Needed: the outward half of the link between a robot's left upper arm and forearm. It closes over two hot servos and carries the free end of the elbow axis. Datum: the elbow axis (z, outward), x along the forearm, y to the back.
- Inner half: meets at z 0 and takes 2.2 mm screws at x, y = (-17, 5), (16.5, -15.5), (20, 45), (47, 47), and beside the roll bearing at (62.5, -12.2) and (62.5, 48.2).
- Upper arm: outer cheek from z 24.5 to 31.5, with a 15 x 24 x 5 bearing at z 26.5 to 31.5. The link turns 110°.
- Angle sensor: held by the upper arm over the axis, its lower face at z 45.5. Its 6 mm D shaft reaches down to z 39.5 and must turn with the link.
- Elbow servo: its back lies at z 11; its motor cover, and a 6 mm idler stub on the axis, stand up to z 14. Leads to the forearm cross the axis above it.
- Forearm roll servo: 24.7 mm wide, shaft along x at y 18, horn face at x 58; a 40 x 52 x 7 bearing at x 59 to 66.
- Forearm: a round shell, 77 mm across, starts at x 56.5 and turns 80° each way about the roll shaft. Its socket for the link's neck is 70 mm wide and ends at x 68.5, narrowing to 55 mm over the last 2.3 mm.
- Load: 2.6 N m from forearm and payload. The servo horn takes the other side of the joint, at z -24.5.
- 20 a year.

The servos' heat decides for PETG, and 20 a year for printing. The joint face lies on the bed, so the axle grows straight up as part of the piece.

That puts the layers across the axle, so I check it. Horn and bearing are 53.5 mm apart, and 2.6 N m gives 49 N on the bearing. Its middle is 2.5 mm from the shoulder of a 14.85 mm journal, which bends it with less than 1 MPa.

The journal is printed 0.15 mm under the bearing's bore and bonded with epoxy, which takes up the printer's scatter. It runs on to z 45, just under the sensor, and a D-shaped hole in its end grips the shaft.

Between the servo's back and z 20.5 the shell is hollow, so the leads cross the axis in a flat layer and bend little as the elbow turns. The 3.5 mm left above them carries the axle.

A raised shield, 1.4 mm high, marks the outer face. The 2.2 x 6.5 mm screw at its front corner is for looks and holds nothing.

The part in build123d (millimetres):

```python
"""Left elbow link outer."""

import math
from bisect import bisect_left
from functools import cache
from itertools import accumulate
from build123d import *

BOTH = (-1, 1)
ELBOW_AHEAD = 18  # of the middle of upper arm and forearm
PLAY = 0.2  # a side, in servo pockets
GAP = 0.5  # between prints that turn on each other
TIGHT = 0.05  # on the diameter, where pins, bearings and splines are pressed into prints
BOND = 0.15  # on the diameter, where a bearing is set with epoxy on an as-printed journal: it takes up the printer's scatter
LEAD_IN = 0.4
WALL = 2.5
SMALL = (2.2, 2.5, 1.7, 4.8)
SCREW_L = 9.5
SHORT_SCREW_L = 6.5
SCREW_SEAT = 3  # plastic under a head
HINGE_BEARING = (15, 24, 5)  # 6802
ROLL_BEARING = (40, 52, 7)  # 6808
SERVO_NOSE, SERVO_TAIL, SERVO_W = 10.11, 35.11, 24.72
SERVO_TOP, SERVO_FRONT, SERVO_BACK, SERVO_BOTTOM = -3.5, -6, -35.5, -38.5
SERVO_CORNER = 3
HORN_D = 20
SENSOR_H = 8
SENSOR_SEAT = 1.5
SENSOR_SHAFT, SENSOR_FLAT, SENSOR_END = 6, 1.5, 14
SEAM_R = 38.5
ROLL_HORN = 2
ROLL_NECK = (69, 12)
NECK_CLAMP = 30.2  # a screw at each side of the bearing draws the halves of the neck shut on it
ELBOW_R, ELBOW_CHEEK = 24, (24.5, 31.5)
ELBOW_SEAM = 56
ELBOW_ROWS = [(-20, -6, 26, -17, 17, 3.5), (-15, -14, 39, -22, 22, 4.5), (0, -20, 48, -23.5, 23.5, 4.2), (20, -21, 54, -30, 30, 2.9),
              (40, -20.5, 56.5, -37, 37, 2.2),
              (ELBOW_SEAM, ELBOW_AHEAD - SEAM_R, ELBOW_AHEAD + SEAM_R, -SEAM_R, SEAM_R, 2)]
ELBOW_SCREWS = [(-17, 5), (16.5, -15.5), (20, 45), (47, 47)]
ELBOW_RIDGE, ELBOW_RIDGE_RISE = [(12, 14), (14, -2), (45, -2), (45, 30), (37, 39)], 1.4  # the raised shield below the outer cheek
SHIELD_SCREW = ((42, -6.5, 26.5), 38)  # seat and tilt of the screw at the shield's front corner
ELBOW_LEADS = (11.2, 20.5)  # the layer in which the leads cross the axis
ELBOW_BRIDGE_Z = (52, 59)
ELBOW_SENSOR_TURN = 255
SKETCH_ON = {"x": Plane.YZ, "y": Plane.XZ, "z": Plane.XY}
ALONG = {"x": (1, 0, 0), "y": (0, 1, 0), "z": (0, 0, 1)}


def cut(*tools):
    add(list(tools), mode=Mode.SUBTRACT)


def seat(at, z_dir, x_dir=None):
    """A place with its Z along z_dir."""
    return Location(Plane(at, x_dir=x_dir, z_dir=z_dir))


def level(axis, height):
    return Plane(Vector(ALONG[axis]) * height, SKETCH_ON[axis].x_dir, SKETCH_ON[axis].z_dir)


def block(x0, x1, y0, y1, z0, z1):
    return Solid.make_box(abs(x1 - x0), abs(y1 - y0), abs(z1 - z0), Plane((min(x0, x1), min(y0, y1), min(z0, z1))))


def rod(d, start, end):
    way = Vector(end) - Vector(start)
    return Solid.make_cylinder(d / 2, way.length, Plane(start, z_dir=way))


def disc(axis, d, a, b, at=(0, 0)):
    """A cylinder along an axis from a to b; at holds the other two coordinates."""
    start = level(axis, a).from_local_coords(tuple(at))
    return rod(d, start, start + Vector(ALONG[axis]) * (b - a))


def prism(axis, outline, a, b, radius=0):
    """An outline in the other two coordinates, with round corners, extruded from a to b."""
    with BuildPart() as part:
        with BuildSketch(level(axis, min(a, b))) as sketch:
            Polygon(*outline, align=None)
            if radius:
                fillet(sketch.vertices(), radius)
        extrude(amount=abs(b - a), dir=ALONG[axis])
    return part.part


def pad(axis, u0, u1, v0, v1, a, b, radius):
    return prism(axis, [(u0, v0), (u1, v0), (u1, v1), (u0, v1)], a, b, radius)


def lobe(axis, p, r, q, s, a, b):
    """Two circles, of radius r at p and s at q, with their tangents, extruded from a to b."""
    heading, opening = math.atan2(q[1] - p[1], q[0] - p[0]), math.acos((r - s) / math.dist(p, q))
    on = lambda c, radius, turn: (c[0] + radius * math.cos(heading + turn), c[1] + radius * math.sin(heading + turn))
    with BuildPart() as part:
        with BuildSketch(level(axis, min(a, b))):
            with BuildLine():
                ThreePointArc(on(p, r, opening), on(p, r, math.pi), on(p, r, -opening))
                Line(on(p, r, -opening), on(q, s, -opening))
                ThreePointArc(on(q, s, -opening), on(q, s, 0), on(q, s, opening))
                Line(on(q, s, opening), on(p, r, opening))
            make_face()
        extrude(amount=abs(b - a), dir=ALONG[axis])
    return part.part


def turned(axis, profile):
    """A profile of (radius, place along the axis), revolved."""
    plane = {"x": Plane.YX, "y": Plane.XY, "z": Plane.XZ}[axis].rotated(tuple(40 * v for v in ALONG[axis]))
    with BuildPart() as part:
        with BuildSketch(plane):
            Polygon(*profile, align=None)
        revolve(axis=Axis((0, 0, 0), ALONG[axis]))
    return part.part


def polar(radius, degrees):
    return radius * math.cos(math.radians(degrees)), radius * math.sin(math.radians(degrees))


def mirrored_outline(half):
    return half + [(u, -v) for u, v in reversed(half)]


def between(rows, x):
    """The row at x, on curves that pass through the given rows and never overshoot them."""
    rates = [[(v - u) / (b[0] - a[0]) for u, v in zip(a, b)] for a, b in zip(rows, rows[1:])]
    slopes = [rates[0], *([2 * p * q / (p + q) if p * q > 0 else 0 for p, q in zip(a, b)] for a, b in zip(rates, rates[1:])), rates[-1]]
    k = max([0] + [i for i in range(len(rows) - 1) if rows[i][0] <= x])
    h = rows[k + 1][0] - rows[k][0]
    t = (x - rows[k][0]) / h
    return [(1 + 2 * t) * (1 - t) ** 2 * a + t * (1 - t) ** 2 * h * p + t * t * (3 - 2 * t) * b + t * t * (t - 1) * h * q
            for a, b, p, q in zip(rows[k], rows[k + 1], slopes[k], slopes[k + 1])]


def section(axis, place, u0, u1, v0, v1, fullness, relief):
    points, count = [], 56 if relief else 24
    for k in range(count):
        c, s = polar(1, 225 + 360 * k / count)
        reach = (abs(c) ** fullness + abs(s) ** fullness) ** (-1 / fullness)
        points.append(level(axis, place).from_local_coords(((u0 + u1 + (u1 - u0) * reach * c) / 2, (v0 + v1 + (v1 - v0) * reach * s) / 2)))
    return Wire([Edge.make_spline([relief(p) for p in points] if relief else points, periodic=True, parameters=list(range(count + 1)))])


def skin(rows, wall=0, axis="x", ends=(-1, 1), relief=None):
    """A smooth solid lofted through rows; with a wall, the room inside it, whose two ends are moved by ends."""
    if wall:
        near = [(rows[max(k - 1, 0)], rows[min(k + 1, len(rows) - 1)]) for k in range(len(rows))]
        rows = [[r[0], *(r[i] + (wall if i % 2 else -wall) * math.hypot(1, (b[i] - a[i]) / (b[0] - a[0])) for i in range(1, 5)), r[5]]
                for r, (a, b) in zip(rows, near)]
        rows[0][0] += ends[0]
        rows[-1][0] += ends[1]
    fine = [between(rows, rows[0][0] + (rows[-1][0] - rows[0][0]) * k / 1000) for k in range(1001)]
    run = [0, *accumulate(math.hypot(b[0] - a[0], sum(abs(v - u) for u, v in zip(a[1:5], b[1:5])) / 4) for a, b in zip(fine, fine[1:]))]
    count = min(max(round(run[-1] / 7), 8), 18)  # sections at even steps along the surface
    return Solid.make_loft([section(axis, *fine[min(bisect_left(run, run[-1] * k / count), 1000)], relief) for k in range(count + 1)])


def half(whole, axis, side):
    """What lies on one side of the middle plane."""
    with BuildPart() as part:
        add(whole)
        cut(pad(axis, -500, 500, -500, 500, 0, -side * 500, 0))
    return part.part


def screw_hole(place, size, grip=SCREW_SEAT, length=SCREW_L, above=60):
    """For a thread-forming screw whose head bears at place: room for the driver, clearance through the grip, then the pilot."""
    _, clear, pilot, head = (d / 2 for d in size)
    steps = [(0, above), (head, above), (head, 0), (clear, 0), (clear, -grip - 0.1), (pilot, -grip - 0.6), (pilot, -length - 1),
             (0, -length - 1)]
    return place * turned("z", steps)


def stub(place, d, length):
    """A spigot standing on place, with a lead-in."""
    r = d / 2
    return place * turned("z", [(0, -0.5), (r, -0.5), (r, length - LEAD_IN), (r - LEAD_IN, length), (0, length)])


def servo_room(place, extra=0, side_play=0, z=(SERVO_BACK - PLAY, SERVO_TOP + PLAY)):
    """The pocket of a medium servo; with extra, the block round it."""
    x, y = PLAY + extra, SERVO_W / 2 + side_play + extra
    return place * pad("z", -SERVO_NOSE - x, SERVO_TAIL + x, -y, y, z[0] - extra, z[1] + extra, SERVO_CORNER - 0.5 + extra)


def servo_cradle(place):
    """A block round a roll servo, whose tail spreads into the shell."""
    return [servo_room(place, 2), place * prism("z", mirrored_outline([(22, SERVO_W / 2), (60, 36)]), SERVO_BACK - PLAY - 2, SERVO_TOP)]


def web(axis, at, d, toward):
    """A screw boss that runs out into the wall."""
    u, v, _ = Vector(at) + Vector(toward).normalized() * 30
    return lobe(axis, at, d / 2, (u, v), d / 2, -60, 60)


def servo_pocket(place, side_play=0, end_play=PLAY):
    """The pocket of a medium servo, stepped to the case, for two halves that close on its sides or on its faces."""
    return [servo_room(place, side_play=side_play, z=(SERVO_BACK - end_play, SERVO_FRONT + end_play)),
            place * block(-7.8, SERVO_TAIL - 0.5, -7.8, 7.8, SERVO_BACK, SERVO_TOP + PLAY),
            place * block(-4, SERVO_TAIL - 3.6, -9.3, 9.3, SERVO_BOTTOM - PLAY, SERVO_FRONT - 1)]


def d_shaft(a, b, less=0):
    return disc("z", SENSOR_SHAFT - less, a, b) - block(SENSOR_FLAT - less / 2, 5, -5, 5, a - 1, b + 1)


NECK_CLAMP_SEATS = [seat((s * NECK_CLAMP, -SCREW_SEAT, 1 + ROLL_BEARING[2] / 2), (0, -1, 0)) for s in BOTH]


def neck_profile(gap=0):
    r, length = ROLL_NECK[0] / 2 + gap, ROLL_NECK[1] + gap
    return [(0, -1), (r, -1), (r, length - 2.3), (r - 7.5, length), (0, length)]


def roll_neck(place):
    """Reaches into the next link, and holds the outer ring of the roll bearing."""
    return place * Pos(0, 0, -ROLL_HORN) * turned("z", neck_profile())


def roll_features(place):
    """Servo pocket, bearing groove, and the leads' way past the servo's nose."""
    r, width = ROLL_BEARING[1] / 2, ROLL_BEARING[2]
    groove = turned("z", [(0, SERVO_TOP), (r - 5, SERVO_TOP), (r - 2, -0.5), (r - 2, 1), (r, 1), (r, 1 + width),
                          (r - 2, 1 + width), (r - 2, 12), (0, 12)])
    return [*servo_pocket(place), place * groove, place * block(-17.5, -SERVO_NOSE, -5.5, 5.5, -44, 0),
            *[screw_hole(place * clamp, SMALL) for clamp in NECK_CLAMP_SEATS]]


ELBOW_SERVO = seat((0, 0, -ELBOW_CHEEK[0]), (0, 0, -1), (0, 1, 0))
FOREARM_ROLL_SERVO = seat((ELBOW_SEAM + ROLL_HORN, 0, 0), (1, 0, 0), (0, -1, 0))
SHIELD_SCREW_SEAT = Pos(SHIELD_SCREW[0]) * Rot(SHIELD_SCREW[1], 0, 0)
ELBOW_AXLE_END = ELBOW_BRIDGE_Z[0] + SENSOR_SEAT - SENSOR_H - GAP
ELBOW_SENSOR = seat((0, 0, ELBOW_BRIDGE_Z[0] + SENSOR_SEAT), (0, 0, -1), (*polar(1, ELBOW_SENSOR_TURN), 0))


@cache
def elbow_link():
    roll = Pos(0, ELBOW_AHEAD, 0) * FOREARM_ROLL_SERVO
    tongue, (low, high) = ELBOW_CHEEK[0] - GAP, ELBOW_LEADS
    solid = [block(-30, 27, -40, 70, -60, 60), block(ELBOW_SEAM - 4, 70, -40, 70, -50, 50), *servo_cradle(roll),
             web("z", ELBOW_SCREWS[-1], 8, (0, 1)), Pos(SHIELD_SCREW[0]) * block(-3.5, 3.5, -15, 8, -15, 15)]
    shoulder = ELBOW_CHEEK[1] - HINGE_BEARING[2]
    with BuildPart() as part:
        add([skin(ELBOW_ROWS), skin(ELBOW_ROWS[2:], -ELBOW_RIDGE_RISE) & prism("z", ELBOW_RIDGE, 0, 50, 2)])
        cut(skin(ELBOW_ROWS[2:], WALL).cut(*solid))
        add([disc("z", 2 * ELBOW_R - 1, -tongue, tongue), roll_neck(roll)])
        cut(*[disc("z", 2 * (ELBOW_R + GAP), s * tongue, s * 50) for s in BOTH])
        add([disc("z", 17.6, tongue, shoulder), stub(Pos(0, 0, shoulder), HINGE_BEARING[0] - BOND, ELBOW_AXLE_END - shoulder)])
        cut(*roll_features(roll), *servo_pocket(ELBOW_SERVO, PLAY, 0), ELBOW_SERVO * disc("z", HORN_D + 2, -7, 0))
        cut(block(-12, 20, -11.5, 31.5, low - PLAY, high), block(10, 22.3, -11.5, 35.5, -10.8, high - 1),
            prism("z", [(0, 9), (-30, 9), (-30, -30), (16, -30), (22.3, -11.5)], low + 1, high))
        cut(*[screw_hole(Pos(*p, SCREW_SEAT), SMALL) for p in ELBOW_SCREWS], ELBOW_SENSOR * d_shaft(0, SENSOR_END + GAP, TIGHT))
    return part.part


with BuildPart() as part:
    add(half(elbow_link(), "z", 1))
    cut(screw_hole(SHIELD_SCREW_SEAT, SMALL, 0.5, SHORT_SCREW_L))

result = part.part
```
